Two coil springs in a cassette recorder, each of 7.7 mm outside diameter, stand round reel stems of 6.4 mm diameter and turn against the plastic beneath them. One presses with 1.5 N on an acetal gear with a 6.6 mm bore, inside a 10.5 mm opening; the other presses with 0.2 N on an ABS floor with a 7 mm hole. All diameters share the reel's axis. A piece is needed under each spring to keep the cut end of its wire, 0.35 or 0.45 mm thick, from scraping the plastic, without oil and with steady friction, at 200,000 a year.

A flat ring gives the wire's end a hard seat and slides on the plastic with its whole face. Phosphor bronze does not rust and runs dry against both steel and plastic.

The bore of 6.6 mm clears the stem by 0.1 mm all round and keeps the ring centred. The outside is 9.6 mm. That reaches 0.95 mm beyond the spring, covers the rim of the 7 mm hole by 1.3 mm, and stays 0.45 mm inside the 10.5 mm opening. On the gear, 1.5 N spreads over 38 mm², or 0.04 MPa, where the bare wire would cut a groove.

At 0.3 mm thick the ring takes little of the spring's length. It is blanked in one stroke and then tumbled, because a burr would do the very scraping that it is there to prevent. Both faces are alike, so it can go in either way up.

The part in CadQuery (millimetres):

```python
"""Reel washer. Takes the end of the spring on a reel's stem, and slips for it."""

import cadquery as cq

STEM_D = 6.4
REEL_WASHER = 0.3

outer = 9.6
bore = STEM_D + 0.2
height = REEL_WASHER

result = cq.Workplane("XY").circle(outer / 2).circle(bore / 2).extrude(height)
```
